The barrel of a miniature double-acting air cylinder, 5,000 a year. It holds 1.05 MPa at proof and takes end blows of 85 N. Distances run rearward from the panel face, heights from the bore axis.

- Panel 1.5 to 5 thick, in front of the face; 3/8-24 UNF nut, 3 thick.
- Magnetic piston, 5.92 diameter, 6 mm seal. The seal runs from 9.5 to 23.7; the front bumper must stop at 1.5.
- Rod 2.96 diameter; lip seal 3 × 5 × 1.6, changed from the front.
- Rear cover 6.94 diameter, from 33.0 to 36.2, then a 7 × 0.4 retaining ring. A 5 mm bumper head fills 31.2 to 33.0.
- Two No. 10-32 fittings from above, studs 4.5 with 0.5 gaskets.
- A 4 mm reed switch along each side, 4.85 out and 4.5 up. Clamps sit 3.25 out, on No. 4-40 screws at 15 and 23.7, 8 up.
- Room behind the panel: 20 × 20 × 45.

The switches need a non-magnetic wall and the fittings need durable threads, so I choose free-cutting brass, nickel plated. Rib, base and both switch channels are constant along the length and come with the profile bar; turning then forms the nose.

Bore and 3.0 mm guide are cut from the rear in one chucking, which keeps them in line. The reamer stops 0.5 mm short of the floor, where a 5.8 mm pilot remains.

The rod seal sits behind a 4.2 mm mouth with a 5.4 mm entry cone, so it can be pushed in and prised out from the front.

Each port has 4.0 mm of full thread and a 1 mm hole into the bore, placed 6 mm from the panel face and from the rear end, clear of the seal's run. The rear hole opens into a 6.4 mm relief, which the seal passes unsqueezed on assembly. The clamp holes go right through the 6.5 mm rib, so a clamp fits on either side.

The model, in build123d:

```python
"""Body."""

from math import radians, tan
from build123d import *

INCH = 25.4
BORE = 6.0
STROKE = INCH / 2
TRAVEL = STROKE + 0.5  # middle of the stroke's tolerance, +1/0
NOSE_D = 3 / 8 * INCH
PORT_D = 0.19 * INCH
TIP_D = 0.112 * INCH
SCREW_D = TIP_D
DRILL_POINT = 118
BODY_L = 25.5 + STROKE
BODY_W = 14.0
BASE_Z, LIP_Z, RIB_Z = -6.0, 2.5, 10.5
RIB_W = 6.5
BASE_CHAMFER = 2.0
CHANNEL_Y, CHANNEL_Z, CHANNEL_R = 4.85, 4.5, 2.2  # seat of a 4 mm round reed switch
EDGE_R = 0.2
NOSE_L = 8.0
NOSE_CHAMFER = 0.7
MOUTH_D, MOUTH_L = 4.2, 1.4  # half-open gland: the seal is pushed in square and springs out behind this ledge
MOUTH_CONE_D, MOUTH_CONE_L = 5.4, 1.0  # wider than the seal's outer lip, which it gathers
GLAND_D, GLAND_W = 5.0, 2.0  # groove of the rod seal
GUIDE_D = 3.0  # H7 after plating; drilled and reamed from the bore, in its chucking
FUNNEL_D = 3.6  # leads the rod into its guide
LEAD_IN = 0.3
PILOT_D, PILOT_L = 5.8, 0.5  # the reamer stops short of the floor
RECESS_D = 7.0
RECESS_L = 5.2
RELIEF_D, RELIEF_L = 6.4, 1.8  # going in, the piston seal passes the rear air hole unsqueezed
BORE_LEAD_L = 0.5  # eases the piston seal into the bore
RING_LIP, RING_GROOVE_D, RING_GROOVE_W = 1.5, 7.3, 0.5  # for a 7 mm internal retaining ring
PORT_INSET, PORT_MOUTH_D = 6.0, 4.9  # the fitting's gasket seals on the rib's top
PORT_THREAD_L = 4.0  # full thread, for a fitting's stud of up to 4.5 with its 0.5 gasket
PORT_TAP_L = PORT_THREAD_L + 1.2  # with the lead of a bottoming tap
PORT_DRILL_D, PORT_DRILL_L = 4.1, 6.4
AIR_HOLE_D = 1.0
PORT_XS = (PORT_INSET, BODY_L - PORT_INSET)
CLAMP_XS = (15.0, BODY_L - 14.5)
SCREW_Z, SCREW_MOUTH_D = 8.0, 3.1
PISTON_L = 8.5
MAGNET_L = 3.0
SUPPORT_L = 3.5
BUMPER_T = 1.5
PAD_T = 1.8
COVER_L = RECESS_L - RING_LIP - RING_GROOVE_W
GLAND_X = -NOSE_L + MOUTH_L
SHOULDER_X = BODY_L - RECESS_L
RING_X = SHOULDER_X + COVER_L
PAD_X = SHOULDER_X - PAD_T
SUPPORT_X = PAD_X - SUPPORT_L
MAGNET_X = SUPPORT_X - MAGNET_L
PISTON_X = MAGNET_X - PISTON_L
FLOOR_X = PISTON_X - BUMPER_T - TRAVEL
FROM_MIDDLE = (Align.CENTER, Align.MIN)


def drill_point(d):
    """Length of the cone that a twist drill leaves over diameter d."""
    return d / 2 / tan(radians(DRILL_POINT / 2))


def half_section(*corners):
    """Half the section of a round piece, from its corners as (x, diameter)."""
    with BuildSketch(mode=Mode.PRIVATE) as half:
        with BuildLine():
            Polyline(*[(x, d / 2) for x, d in corners], close=True)
        make_face()
    return half.sketch


def body_section():
    """The drawn brass profile: base, port rib and two switch channels."""
    with BuildSketch(mode=Mode.PRIVATE) as section:
        with Locations((0, BASE_Z)):
            Rectangle(BODY_W, LIP_Z - BASE_Z, align=FROM_MIDDLE)
            Rectangle(RIB_W, RIB_Z - BASE_Z, align=FROM_MIDDLE)
        chamfer(section.vertices().group_by(Axis.Y)[0], BASE_CHAMFER)
        fillet(section.vertices().filter_by(lambda v: abs(v.X) > CHANNEL_Y or v.Y > CHANNEL_Z), EDGE_R)
        Rectangle(2 * CHANNEL_Y, CHANNEL_Z, align=FROM_MIDDLE)
        with Locations((-CHANNEL_Y, CHANNEL_Z), (CHANNEL_Y, CHANNEL_Z)):
            Circle(CHANNEL_R, mode=Mode.SUBTRACT)
    return section.sketch


with BuildPart() as body:
    extrude(Plane.YZ.offset(-NOSE_L) * body_section(), amount=NOSE_L + BODY_L, dir=(1, 0, 0))
    # The nose is turned from the profile, so both channels run on through its thread.
    revolve(half_section(
        (-NOSE_L, NOSE_D - 2 * NOSE_CHAMFER), (-NOSE_L + NOSE_CHAMFER, NOSE_D), (0, NOSE_D),
        (0, 3 * RIB_Z), (-NOSE_L, 3 * RIB_Z)), Axis.X, mode=Mode.SUBTRACT)
    # Mouth, seal groove and rod guide
    revolve(half_section(
        (-NOSE_L, 0), (-NOSE_L, MOUTH_CONE_D), (-NOSE_L + MOUTH_CONE_L, MOUTH_D), (GLAND_X, MOUTH_D),
        (GLAND_X, GLAND_D), (GLAND_X + GLAND_W, GLAND_D), (GLAND_X + GLAND_W, GUIDE_D),
        (FLOOR_X - drill_point(FUNNEL_D - GUIDE_D), GUIDE_D), (FLOOR_X, FUNNEL_D), (FLOOR_X, 0)), Axis.X, mode=Mode.SUBTRACT)
    # Bore, cover recess and ring groove
    revolve(half_section(
        (FLOOR_X, 0), (FLOOR_X, PILOT_D), (FLOOR_X + PILOT_L, PILOT_D), (FLOOR_X + PILOT_L, BORE),
        (SHOULDER_X - RELIEF_L - BORE_LEAD_L, BORE), (SHOULDER_X - RELIEF_L, RELIEF_D), (SHOULDER_X, RELIEF_D),
        (SHOULDER_X, RECESS_D), (RING_X, RECESS_D), (RING_X, RING_GROOVE_D), (RING_X + RING_GROOVE_W, RING_GROOVE_D),
        (RING_X + RING_GROOVE_W, RECESS_D), (BODY_L - LEAD_IN, RECESS_D), (BODY_L, RECESS_D + 2 * LEAD_IN),
        (BODY_L, 0)), Axis.X, mode=Mode.SUBTRACT)
    # Air ports, each with its hole into the bore
    with Locations(*[(x, 0, RIB_Z) for x in PORT_XS]):
        CounterSinkHole(PORT_D / 2, PORT_MOUTH_D / 2, PORT_TAP_L, 90)
        Hole(PORT_DRILL_D / 2, PORT_DRILL_L)
        Hole(AIR_HOLE_D / 2, RIB_Z)
    # Two clamp holes right through the rib, usable from either side
    for side in (-1, 1):
        with Locations(*[Location((x, side * RIB_W / 2, SCREW_Z), (-side * 90, 0, 0)) for x in CLAMP_XS]):
            CounterSinkHole(SCREW_D / 2, SCREW_MOUTH_D / 2, RIB_W / 2, 90)

result = body.part
```
